The top of a school microscope turns on its stand and carries an inclined viewing tube. This housing joins the tube to the turning ring below and covers a prism. Datum: the ring's top face on the optical axis, x right, y forward, z up, in mm.
- Ring: flange 42 across; 2 mm dowels at (±14.1, -5), 4 proud; M2.5 screws from below at (±14.1, 5), reaching z 8.
- A plastic trim plate, 48 square, lies on the ring up to z 2. Its opening is 35.3 x 16.3, and it must not carry load.
- Prism: 12 wide, up to z 10.5 and y 14.5.
- The tube's axis crosses the upright one at z 4.5 and rises rearward at 45 degrees.
- Tube: male M22 x 0.75 on an end 4.7 long, its last 1.5 relieved, up to a 25 mm shoulder, which sits 15.7 from the crossing.
- Pupils swing it by the tube.
- No alignment at assembly. 20,000 yearly.

The tube's direction depends on this part alone, so it has to be stiff and machined where it matters. I die-cast it in aluminium A380 and paint it.

Two feet, 6 x 16 mm, reach 2.2 mm down through the trim's opening and stand directly on the ring. Metal must meet metal, so that the soft trim carries nothing. The trim is 2 mm thick, so the skirt's underside, at z 2.2, clears it by 0.2 mm. Feet of only 2 mm would leave no gap, and a thick trim or the paint would lift them off the ring. Each foot has one reamed dowel hole and one M2.5 thread, so the head can be screwed down in one position only.

Above a 46 mm square skirt rises a narrower hood. Its inside is 22.8 mm wide, which clears the prism. The side walls are 5.3 mm thick at their foot because the screws and dowels run up into them.

The sloping face is cast with 0.4 mm to spare, then milled at 45 degrees and threaded M22 x 0.75. The wall there is 4.7 mm thick, the full length of the tube's threaded end, and the tube's shoulder pulls up square on the milled face. Sides draft by 2 to 3 degrees to leave the die.

The part in CadQuery (millimetres):

```python
"""Head. z counts from the table under the microscope; the ring's top face, the brief's datum, is at z 206."""

from math import cos, radians, sin

import cadquery as cq

PITCH = {1.6: 0.35, 2: 0.4, 2.5: 0.45, 3: 0.5, 4: 0.7}  # ISO metric coarse
STOCK = 0.4  # left on die castings for machining
BLOCK_HALF = 23
BLOCK_R = 6
SEAT_Z = 204
BEND_Z = 210.5
INCLINE = 45
FACE_S = 15.7
TUBE_THREAD = 22
FACE_T, FACE_EDGE = 4.7, -12.8  # the wall that the tube screws into, and its lower edge
TUBE_AXIS = cq.Plane(
    origin=(0, 0, BEND_Z),
    xDir=(1, 0, 0),
    normal=(0, -sin(radians(INCLINE)), cos(radians(INCLINE))),
)
RING_H = 4
FLANGE_T = 2
TRIM_GAP = 0.2  # between the trim and the skirt, so that only the feet carry the head
HEAD_SHOULDER = 4.5
HEAD_HALF = 16.7
HEAD_TOP = 231
HEAD_Z, FLANGE_Z, HEAD_FOOT = SEAT_Z + RING_H, SEAT_Z + FLANGE_T, (11.5, 17.5, -8, 8)  # two feet stand on the dovetail ring, through the trim
HEAD_SCREWS, HEAD_DOWELS = ([(-14.1, y), (14.1, y)] for y in (5, -5))


def pad(x0, x1, y0, y1, z0, z1, draft, r):
    """A rounded rectangle, extruded from z0 to z1; it narrows by the draft on its way."""
    plan = cq.Sketch().rect(x1 - x0, y1 - y0).vertices().fillet(r)
    plane = cq.Plane(
        origin=((x0 + x1) / 2, (y0 + y1) / 2, z0),
        xDir=(1, 0, 0),
        normal=(0, 0, 1 if z1 > z0 else -1),
    )
    return cq.Workplane(plane).placeSketch(plan).extrude(abs(z1 - z0), taper=draft)


def across(points):
    """A polygon on the YZ plane, extruded to both sides."""
    return cq.Workplane("YZ").polyline(points).close().extrude(20, both=True)


def turned(points):
    """A solid of revolution about z from (diameter, z) pairs."""
    return (
        cq.Workplane("XZ")
        .polyline([(d / 2, z) for d, z in points])
        .close()
        .revolve(360, (0, 0, 0), (0, 1, 0))
    )


def tapped(m, length):
    d = round(m - PITCH[m], 2)
    depth = round(length + 2 * PITCH[m] + 0.3 * m, 1)
    return turned([(0, -0.3), (m, -0.3), (m, length), (d, length), (d, depth - 0.3 * d), (0, depth)])


def reamed(d, depth):
    """Depths run to the drill's point."""
    return turned([(0, -0.3), (d, -0.3), (d, depth - 0.3 * d), (0, depth)])


def tube_face(s, edge=-30):
    """All that lies beyond the tube's face, at s along its axis."""
    return (
        cq.Workplane(TUBE_AXIS)
        .workplane(offset=s)
        .center(0, (edge + 30) / 2)
        .rect(40, 30 - edge)
        .extrude(50 - s)
    )


def head_room():
    return (
        pad(-11.4, 11.4, -17, 17.5, HEAD_Z, HEAD_TOP - 3.5, 2, 2)
        .cut(tube_face(FACE_S - FACE_T))
        .cut(across([(1, HEAD_TOP - 3.5), (20, HEAD_TOP - 14), (20, HEAD_TOP), (1, HEAD_TOP)]))
    )


def head_casting():
    hood = (
        pad(-HEAD_HALF, HEAD_HALF, -21.5, 21.5, HEAD_Z + 2, HEAD_TOP, 2, 2)
        .cut(tube_face(FACE_S + STOCK))
        .cut(across([(2, HEAD_TOP), (23, HEAD_TOP - 11.5), (23, HEAD_TOP)]))
        .edges()
        .filter(lambda e: e.Center().z > HEAD_TOP - 10 and e.Center().y > -3)
        .fillet(1.2)
    )
    foot = pad(*HEAD_FOOT, HEAD_Z + TRIM_GAP, FLANGE_Z, 2, 1)
    return (
        pad(-BLOCK_HALF, BLOCK_HALF, -BLOCK_HALF, BLOCK_HALF, HEAD_Z + TRIM_GAP, HEAD_Z + HEAD_SHOULDER, 3, BLOCK_R)
        .faces(">Z")
        .edges()
        .fillet(1.5)
        .union(hood)
        .union(foot)
        .union(foot.rotate((0, 0, 0), (0, 0, 1), 180))
        .cut(head_room())
    )


tube_bore = (
    cq.Workplane(TUBE_AXIS)
    .workplane(offset=FACE_S - FACE_T - 1)
    .circle(TUBE_THREAD / 2)
    .extrude(FACE_T + 1)
)
head = head_casting().cut(tube_face(FACE_S, FACE_EDGE)).cut(tube_bore)

for x, y in HEAD_SCREWS:
    head = head.cut(tapped(2.5, 9).translate((x, y, FLANGE_Z)))
for x, y in HEAD_DOWELS:
    head = head.cut(reamed(2.03, 6).translate((x, y, FLANGE_Z)))

result = head
```
